Rear closure of a round switchable magnet. It completes the flux path and hands the pull of both poles to the housing above. Heights count up from its seat in the outer pole.
- Outer pole: 50 mm bore below the seat; above it a 54.5 mm register, 2 mm high, then an M56 x 1 thread from 4.5 to 10 mm. The plate is screwed in down to the seat.
- Ring magnet, 27.9 mm across, top at -6.5 mm, inside a plastic bore of 28 mm.
- Centre pole below the magnet, held by an M5 x 30 cap screw with its head at 2 mm; pull 700 N.
- Housing at 10 mm: four M4 screws on a 30 mm circle, entering 5 mm; total pull 1,360 N. It must be set at one angle.
- Connector with a 10 x 4 mm body, 18 mm off centre, passes through.
- Resin is poured in from above, and air must escape.
- 0.7 mWb of flux. Yearly: 400.

S235 carries both flux and load. The plate is turned and threaded from bar, drilled and slotted on the mill, ground where the magnet sits, and nickel plated.

- It is 10 mm thick. Round the stub that gives π × 28 × 10 = 880 mm² before the holes, so 0.7 mWb stays below 1 T.
- A stub 27.95 mm across and 6.5 mm long reaches down to the magnet and enters the plastic bore.
- A plain 54.45 mm dog below the thread leads it in and centres the plate in the register.
- The M5 head sinks into a counterbore 8 mm deep, with 8.5 mm of steel under it.
- The M4 threads are blind, so resin can't enter them from below.
- Two 5 mm holes, 38 mm apart, take a face spanner first; later resin goes in by one and air leaves by the other.
- A round-ended slot, 11.8 x 6 mm, holds the connector by its corners.
- A blind 3 mm dowel hole sets the housing's angle.

CAD program (CadQuery, mm):

```python
"""Back plate. Closes the magnetic circuit and carries the pull of both poles to the housing."""

import math

import cadquery as cq

EDGE, LEAD_IN = 0.5, 0.3  # chamfers: outer edges; mouths and small edges
PITCH = {3: 0.5, 4: 0.7, 5: 0.8}  # ISO 261 coarse
CLEARANCE = {3: 3.4, 4: 4.5, 5: 5.5}  # ISO 273 medium
FIT = 0.05
REGISTER_D = 54.5
THREAD_D = 56
PLATE_T, DOG_H, STUB_H = 10, 4, 6.5  # the plain dog leads the thread in and ends in the register
POLE_SCREW = 5
POLE_CBORE_D = 10
POLE_CBORE_H = 8
POT_SCREW = 4
POT_SCREW_PCD = 30
POT_THREAD_L = 6.2
DOWEL_D = 3
DOWEL_Y = 19
DOWEL_DEPTH = 5
DOWEL_DRILL_D, DOWEL_DRILL_DEPTH = 2.8, 6
FILLER_D, FILLER_PITCH = 5, 38  # two holes for a face spanner; later the resin goes in by one and the air out by the other
HEADER_SLOT_W, HEADER_SLOT_L = 6, 11.8  # holds the coil header by the corners of its spacer
BOBBIN_BORE = 28
COIL_PORT = (0, -18)
POT_SCREW_XY = POT_SCREW_PCD / 2 * math.sqrt(0.5)
POT_SCREWS = [(x, y) for x in (-POT_SCREW_XY, POT_SCREW_XY) for y in (-POT_SCREW_XY, POT_SCREW_XY)]
FILLERS = [(-FILLER_PITCH / 2, 0), (FILLER_PITCH / 2, 0)]


def tapped_hole(part, points, d, depth):
    """A blind thread with its mouth chamfered, drilled three pitches deeper."""
    return (
        part.pushPoints(points).cskHole(d, d + 2 * LEAD_IN, 90, depth)
        .pushPoints(points).hole(d - PITCH[d], depth + 3 * PITCH[d])
    )


dog, rim = (REGISTER_D - FIT) / 2, THREAD_D / 2
stub = (BOBBIN_BORE - FIT) / 2
plate = (
    cq.Workplane("XZ")
    .polyline([
        (0, -STUB_H),
        (stub - LEAD_IN, -STUB_H),
        (stub, -STUB_H + LEAD_IN),
        (stub, 0),
        (dog - EDGE, 0),
        (dog, EDGE),
        (dog, DOG_H),
        (rim, DOG_H + rim - dog),
        (rim, PLATE_T - EDGE),
        (rim - EDGE, PLATE_T),
        (0, PLATE_T),
    ])
    .close()
    .revolve(360, (0, 0, 0), (0, 1, 0))
)

plate = (
    plate.faces(">Z").workplane(origin=(0, 0, PLATE_T))
    .cboreHole(CLEARANCE[POLE_SCREW], POLE_CBORE_D, POLE_CBORE_H)
    .pushPoints([COIL_PORT]).slot2D(HEADER_SLOT_L, HEADER_SLOT_W).cutThruAll()
)
plate = tapped_hole(plate, POT_SCREWS, POT_SCREW, POT_THREAD_L)
plate = (
    plate.pushPoints(FILLERS).cskHole(FILLER_D, FILLER_D + 2 * LEAD_IN, 90)
    .pushPoints([(0, DOWEL_Y)]).cskHole(DOWEL_D, DOWEL_D + 2 * LEAD_IN, 90, DOWEL_DEPTH)
    .pushPoints([(0, DOWEL_Y)]).hole(DOWEL_DRILL_D, DOWEL_DRILL_DEPTH)
)

result = plate
```
